Fill the back and butt of a folding knife's handle between two steel plates 3.6 mm apart, and hold them at that distance. Take x from the pivot toward the butt and y from the handle's centre line toward its open side. The plates' back edge runs through (48, −10.3), (70, −9.3) and (97, −6.5) to a round butt ending at x = 103.1 mm.

M2 screws cross the gap at (54, −6.9), (76, −5.4) and (98, 0), each clamping with about 500 N, and they also locate the part. The closed blade's edge runs straight from (10, −6.6) to (62, −3.8), then curves up to its point at (93.8, 3.6). Keep at least 0.5 mm away from it. The blade's tail sweeps a 20 mm radius about the pivot. Pocket dirt and moisture reach the part; 50,000 are needed yearly.

A curved filler with three cross holes suits injection moulding, and 50,000 a year pays for the mould. Glass-filled nylon, PA6-GF30, takes the clamping and does not rust.

The part follows the plates' outline from x = 48 mm, well outside the tail's sweep, as a strip 5 to 7 mm wide. Its inner side runs parallel to the straight part of the edge, 0.77 mm away. Behind the point it turns up to fill the butt, about 1.8 mm clear of the point.

The 2.1 mm holes leave 0.05 mm a side round the M2 screws, so the screws locate it without pegs. The side walls have 1.5° of draft. The thinnest wall, beside the front hole, is about 0.8 mm. There are no metal sleeves, so creep under the 500 N clamps is the weak spot and needs a test.

The model, in FreeCAD:

```python
"""Backspacer."""

from math import copysign, cos, degrees, radians, tan

import FreeCAD as App
import Part
from FreeCAD import Vector

BLADE_T = 2.6
WASHER_T = 0.5
GAP = BLADE_T + 2 * WASHER_T
NOSE, BUTT = (-16, 0, 16), (110, 0, 6)
FLANK = [(-6, 11.6, 2.5), (70, 9.8, 500), (97, 6.8, 16)]
DRAFT = 1.5
SPACER_X = 48  # the backspacer fills this part of the handle
SPACER = [(SPACER_X, -12, 0), (105, -12, 0), (105, 9, 0), (96.5, 9, 0), (95, -0.2, 2), (70, -4.1, 60),
          (SPACER_X, -5.3, 1.5)]
FRAME_SCREWS = [(54, -6.9), (76, -5.4), (98, 0)]  # from plate to plate, tightened to 0.2 N m
M2_CLOSE = 2.1
UP = Vector(0, 0, 1)


def handle():
    """The plates' corners."""
    return [NOSE, *[(x, -y, r) for x, y, r in FLANK], BUTT, *reversed(FLANK)]


def outline(corners, inset=0, z=0):
    """The edges of a closed wire from its counterclockwise corners, each rounded to its radius, moved in by inset."""
    points, arcs = [Vector(x, y, z) for x, y, _ in corners], []
    for before, at, after, (_, _, radius) in zip(points[-1:] + points, points, points[1:] + points[:1], corners):
        into, out = (at - before).normalize(), (after - at).normalize()
        half = into.getAngle(out) / 2
        at = at + UP.cross(into + out) * (inset / (1 + into.dot(out)))
        if radius:
            radius -= copysign(inset, into.cross(out).z)
        leg = radius * tan(half)
        middle = at + (out - into).normalize() * (radius / cos(half) - radius)
        arcs.append((at - into * leg, middle, at + out * leg, radius))
    edges, last = [], arcs[-1][2]
    for start, middle, end, radius in arcs:
        edges.append(Part.LineSegment(last, start).toShape())
        if radius:
            edges.append(Part.Arc(start, middle, end).toShape())
        last = end
    return edges


def drafted(corners, height, angle=DRAFT):
    bottom = outline(corners)
    top = outline(corners, height * tan(radians(angle)), height)
    faces = [Part.Face(Part.Wire(bottom)), Part.Face(Part.Wire(top))]
    for low, high in zip(bottom, top):
        a, b = low.valueAt(low.FirstParameter), low.valueAt(low.LastParameter)
        d, c = high.valueAt(high.FirstParameter), high.valueAt(high.LastParameter)
        if isinstance(low.Curve, Part.Circle):
            sweep = degrees(low.LastParameter - low.FirstParameter)
            faces.append(Part.LineSegment(a, d).toShape().revolve(low.Curve.Center, low.Curve.Axis, sweep))
        else:
            faces.append(Part.Face(Part.makePolygon([a, b, c, d, a])))
    return Part.makeSolid(Part.Shell(faces))


screws = [Part.makeCylinder(M2_CLOSE / 2, GAP + 2, Vector(x, y, -1)) for x, y in FRAME_SCREWS]
result = drafted(handle(), GAP).common(drafted(SPACER, GAP)).cut(screws)
Part.show(result)
```
